A safety catch in a wafer cassette is held open by a foot that the table pushes up, and drops 5.7 mm when the cassette is lifted. Measured from a spring's axis and the table, rearward positive, the foot runs in a rail slot 4.4 mm wide, straight for 17 mm each way, with its roof 11.5 mm up; the 3.8 mm spring presses down on it at height 8 with up to 2.6 N. The catch bar, 11.6 mm wide and centred at 11.5, rests on the foot at height 25.5 and has an M3 thread at 22. The foot slides over table edges and rollers from either end, and may stand on another cassette whose top has a notch from 5.5 rearward. Dry cleanroom use calls for 300 a year.

A dry foot that rubs on tables and aluminium wants a slippery plastic. The shape is flat, so it is laser cut from 4 mm acetal and tumbled, with 0.2 mm of play each side in the slot.

The sole is only 7 mm long, so it ends 3.5 mm behind the spring and stays ahead of the notch at 5.5. From it, 25 degree ramps rise 6.3 mm to both ends. That is more than the 5.7 mm drop, so an edge level with the rail meets a ramp and lifts the foot.

The body is 11 mm high and leaves 0.5 mm under the slot's roof. On a raised spot the roof takes the load, not the catch bar. An 11 mm wide stem goes up to 25.5 mm and carries the bar on its end; the screw, in a 3.4 mm hole, only keeps them together. A notch 4.2 mm wide and 3 mm deep locates the spring.

CAD program (build123d, mm):

```python
"""Comb shoe. Flat, with the middle of its sole at the origin; it is ramped both ways to ride over edges and rollers."""

from math import radians, tan
from build123d import *

CLEARANCE = {3: 3.4, 4: 4.5, 5: 5.5}
COMB_Y = -115
SHOE_T = 4
SHOE_L = 34
SHOE_H = 11
SOLE_L = 7
SHOE_RAMP = 25
STEM_W = 11
STEM_TOP = 25.5
SHOE_SCREW_Z = 22
SHOE_Y = COMB_Y + (STEM_W - SHOE_L) / 2
NEST_D = 4.2
NEST_LOW = 8

end, rise = SHOE_L / 2, (SHOE_L - SOLE_L) / 2 * tan(radians(SHOE_RAMP))
with BuildPart() as shoe:
    with BuildSketch():
        Polygon((-SOLE_L / 2, 0), (SOLE_L / 2, 0), (end, rise), (end, STEM_TOP), (end - STEM_W, STEM_TOP),
                (end - STEM_W, SHOE_H), (-end, SHOE_H), (-end, rise), align=None)
        with Locations((0, NEST_LOW)):
            Rectangle(NEST_D, SHOE_H, align=(Align.CENTER, Align.MIN), mode=Mode.SUBTRACT)
        with Locations((COMB_Y - SHOE_Y, SHOE_SCREW_Z)):
            Circle(CLEARANCE[3] / 2, mode=Mode.SUBTRACT)
    extrude(amount=SHOE_T)

result = shoe.part
```
